On the left of a therapy machine's wrist hinge, an aluminium disc of 62 mm diameter must drive an aluminium hand plate, and this part links them. The disc lies against its inner face, centred on the hinge axis. It is plug-welded to that face through two 11 mm holes, 19 mm before and behind the axis and 10 mm above it, which this part must cover. The 3 mm plate butts against the same face, its underside 18 mm above the axis, from 28.5 to 51 mm forward. A 5 mm thick rib under the plate is welded to the face too, from 30 to 50 mm forward. A countersunk M5 screw on the axis draws the pivot's end against the inner face, and its head must not stand out where a thumb may pass. On the disc, 15.7 mm forward and 16.8 mm below the axis, sits a locking plunger whose nut needs a 7.5 mm radius. The full 12 N m of a patient's wrist goes through this link. Output is 300 machines a year.

The link needs weld length on both the disc and the plate, and a flush screw. It is a flat bar with round ends, 78 x 22 mm, laser cut from 4 mm aluminium 5052 so that it welds to its neighbours.

The bar lies from 0 to 22 mm above the axis, so it covers the plate's full thickness until its front end rounds off, about 45 mm forward. A 12 mm radius boss surrounds the pivot and still leaves 3.5 mm to the plunger's nut.

In bending, 12 N m on a 4 x 22 mm section gives 12,000 / 323 = 37 MPa. Welding softens 5052 to a yield of about 90 MPa, so the section is sufficient.

The screw hole is 5.8 mm with an 11.2 mm countersink. The cone is 2.7 mm deep and leaves 1.3 mm of metal under it. The outer edges are rounded to 0.6 mm for the hand; the inner face stays flat and square for welding.

The model, in CadQuery:

```python
"""Left arm. From the hinge axis, x is forward and y is up; the countersunk outer face is at z = 0, the inner face at z = ARM_T."""

import cadquery as cq

M5_CLEAR = 5.8
EDGE_R = 0.6
CSK_D = 11.2  # ISO 10642 M5
ARM_T, ARM_W, ARM_BACK, ARM_FRONT, ARM_BOSS_R = 4, 22, 27, 51, 12

boss = cq.Workplane("XY").circle(ARM_BOSS_R).extrude(ARM_T)

arm = (
    cq.Workplane("XY")
    .pushPoints([((ARM_FRONT - ARM_BACK) / 2, ARM_W / 2)])
    .slot2D(ARM_FRONT + ARM_BACK, ARM_W)
    .extrude(ARM_T)
    .union(boss)
    .faces("<Z")
    .edges()
    .fillet(EDGE_R)
    .faces("<Z")
    .workplane(origin=(0, 0, 0))
    .cskHole(M5_CLEAR, CSK_D, 90)
)

result = arm
```
